The rear axle beam of a mobile robot rocks 5 degrees each way on this part.

- Beam: two flanged sintered bronze bushes, 16 mm bore and 16 mm long each; their outer faces are 36 mm apart.
- On each side stands an aluminium wall, 3 mm thick, with a reamed 12 mm hole. The walls' inner faces are to be 36.4 mm apart.
- The walls must be drawn up firmly from outside, with an M6 bolt and a 20 mm washer at each end, and the beam must still swing freely.
- Load across the axis: 330 N steady, 1,000 N on a jolt.
- Dry rooms, little care; 200 a year.

Clamping the walls and leaving the beam free are two jobs, and the pin's shoulders part them. The middle is 36.4 mm long, so the walls close on steel and the bushes keep 0.4 mm of end play. The 12 mm ends stop 0.4 mm short of the walls' outer faces; the washers therefore press on the walls and not on the pin.

The middle is turned to 15.96 mm, for running clearance in the 16 mm bushes. Under 1,000 N they see 1,000/(16 x 32) = 2 MPa. Each end has an M6 thread 16 mm deep, and the ring of steel round it takes 500 N at about 6 MPa in shear.

C45 bar gives a journal harder than mild steel. Blackening leaves the size alone and is enough in dry rooms.

CAD program (CadQuery, mm):

```python
"""Pivot pin."""

import math
import cadquery as cq

PITCH = {3: 0.5, 4: 0.7, 5: 0.8, 6: 1, 8: 1.25}
TAP_DRILL = {3: 2.5, 4: 3.3, 5: 4.2, 6: 5}
DRILL_POINT = 140
LEAD = 0.5  # lead-in chamfer
SLIP = 0.02  # off a shaft that slides into a reamed hole
END_GAP = 0.4
BEAM = 30
PIN_D, PIN_SPIGOT = 16, 12
BUSH_FLANGE_T = 3
WALL_T = 3
WALL_GAP = BEAM + 2 * BUSH_FLANGE_T + 0.4


def turned(outside):
    """A turned piece, from a list of (diameter, z) that rises in z and starts and ends on the axis."""
    return (
        cq.Workplane("XZ")
        .polyline([(d / 2, z) for d, z in outside])
        .close()
        .revolve(360, (0, 0, 0), (0, 1, 0))
    )


def rod(d, z0, z1, start=LEAD, end=LEAD):
    """A length of one outside diameter, with its chamfers."""
    return [(d - 2 * start, z0)] * bool(start) + [(d, z0 + start), (d, z1 - end)] + [(d - 2 * end, z1)] * bool(end)


def drilled_depth(thread, depth):
    """How far the tap drill's point goes for a thread of that depth."""
    return depth + 3 * PITCH[thread] + TAP_DRILL[thread] / 2 / math.tan(math.radians(DRILL_POINT / 2))


def blind_hole(thread, depth):
    """A blind tapped hole, from z = 0 down."""
    core = TAP_DRILL[thread]
    return turned([(0, -drilled_depth(thread, depth)), (core, -depth - 3 * PITCH[thread]), (core, -depth), (thread, -depth), (thread, 0), (0, 0)])


PIN_END = WALL_GAP / 2 + WALL_T - END_GAP
PIN = (
    [(0, -PIN_END)]
    + rod(PIN_SPIGOT - SLIP, -PIN_END, -WALL_GAP / 2, end=0)
    + rod(PIN_D - 2 * SLIP, -WALL_GAP / 2, WALL_GAP / 2, 0.3, 0.3)
    + rod(PIN_SPIGOT - SLIP, WALL_GAP / 2, PIN_END, start=0)
    + [(0, PIN_END)]
)
PIN_THREAD = 16

hole = blind_hole(6, PIN_THREAD).translate((0, 0, PIN_END))
result = turned(PIN).cut(hole).cut(hole.mirror("XY"))
```
